Cooling air flows between the jacket of a pizza oven and its thin outer hood, and a hand on top, or a knock in the parcel, must not close that gap. At four places a silicone bumper, 12 mm across and 5 mm high, has to be held just under the hood. The jacket's roof is flat 0.4 mm galvanised sheet, and the hood's inside is about 24 mm above it there. Design what carries the bumper: it takes up to 50 N downward, should block little of the air, and keeps the silicone away from the warm jacket. The yearly need is 80,000.

The bumper takes 5 of the 24 mm, and about 1 mm stays free over its middle, so that the hood does not normally rest on it. That leaves a stand 18 mm high.

A hat bent from 0.5 mm galvanised strip is enough. Its two legs are 16 mm wide, so 50 N on 16 mm² is 3 MPa. The crown is the weaker part, since it bends. Each half of the bumper presses on it with 25 N, about 7.7 mm from the middle of the leg's thickness, which makes 193 N mm. To fold, the crown must yield both beside its hole and at the bends, where the plastic moduli are 12 × 0.5²/4 = 0.75 mm³ and 16 × 0.5²/4 = 1 mm³. So it holds if the steel yields at no less than 193/1.75 = 110 MPa, and even soft galvanised strip reaches 140 MPa; at most the crown takes a slight set beside the hole. The narrow strip takes up little of the channel, and the thin legs carry little heat up to the silicone. The crown is 20 mm long, which leaves a flat for the glued bumper.

Two feet, each 12 mm long, spread the load on the thin roof and give room for spot welds; steel of the same kind on both sides welds readily. A 4 mm hole in the crown locates the strip in the die and vents the space under the bumper. At 80,000 a year, a multi-slide pierces, blanks and forms it in one pass.

The model, in FreeCAD:

```python
"""Hood spacer. A hat on the jacket, whose bumper keeps the air gap under the hood."""

import math

import FreeCAD as App
import Part
from FreeCAD import Vector

SPACER_T, SPACER_H, SPACER_W, SPACER_TOP, SPACER_FOOT = 0.5, 18, 16, 20, 12


def rounded(points, radii):
    """The edges of the open line through points, with an arc at each inner point."""
    edges = []
    start = points[0]
    for a, p, b, r in zip(points, points[1:], points[2:], radii):
        u = (a - p).normalize()
        v = (b - p).normalize()
        half = u.getAngle(v) / 2
        first = p + u * (r / math.tan(half))
        last = p + v * (r / math.tan(half))
        middle = p + (u + v).normalize() * (r / math.sin(half) - r)
        edges.append(Part.LineSegment(start, first).toShape())
        edges.append(Part.Arc(first, middle, last).toShape())
        start = last
    edges.append(Part.LineSegment(start, points[-1]).toShape())
    return edges


def strip(points, t, r=None):
    """The section of bent sheet in YZ: t thick to the left of the line through points, with inside radius r."""
    r = r or max(1, t)
    near = [Vector(0, y, z) for y, z in points]
    left = [Vector(0, a.z - b.z, b.y - a.y).normalize() for a, b in zip(near, near[1:])]
    mitres = [left[0], *((a + b) * (1 / (1 + a.dot(b))) for a, b in zip(left, left[1:])), left[-1]]
    far = [p + m * t for p, m in zip(near, mitres)]
    outer = [a.cross(b).x > 0 for a, b in zip(left, left[1:])]
    near_edges = rounded(near, [r + t * o for o in outer])
    far_edges = rounded(far, [r + t * (not o) for o in outer])
    return Part.Face(Part.Wire([
        *near_edges,
        Part.LineSegment(near[-1], far[-1]).toShape(),
        *reversed(far_edges),
        Part.LineSegment(far[0], near[0]).toShape(),
    ]))


def hat(t, h):
    """A spacer bent from strip, whose feet stand on z = 0 and lie along y."""
    x = SPACER_TOP / 2
    line = [(-x - SPACER_FOOT, 0), (-x, 0), (-x, h - t), (x, h - t), (x, 0), (x + SPACER_FOOT, 0)]
    section = strip(line, t).translated(Vector(-SPACER_W / 2, 0, 0))
    spacer = section.extrude(Vector(SPACER_W, 0, 0))
    ends = [
        e for e in spacer.Edges
        if abs(abs(e.CenterOfMass.y) - x - SPACER_FOOT) < 1e-4 and abs(e.Length - t) < 1e-4
    ]
    return spacer.makeFillet(2, ends)


spacer = hat(SPACER_T, SPACER_H)
spacer = spacer.cut(Part.makeCylinder(2, SPACER_H + 1))  # the die's pilot, and a vent

result = spacer
Part.show(result)
```
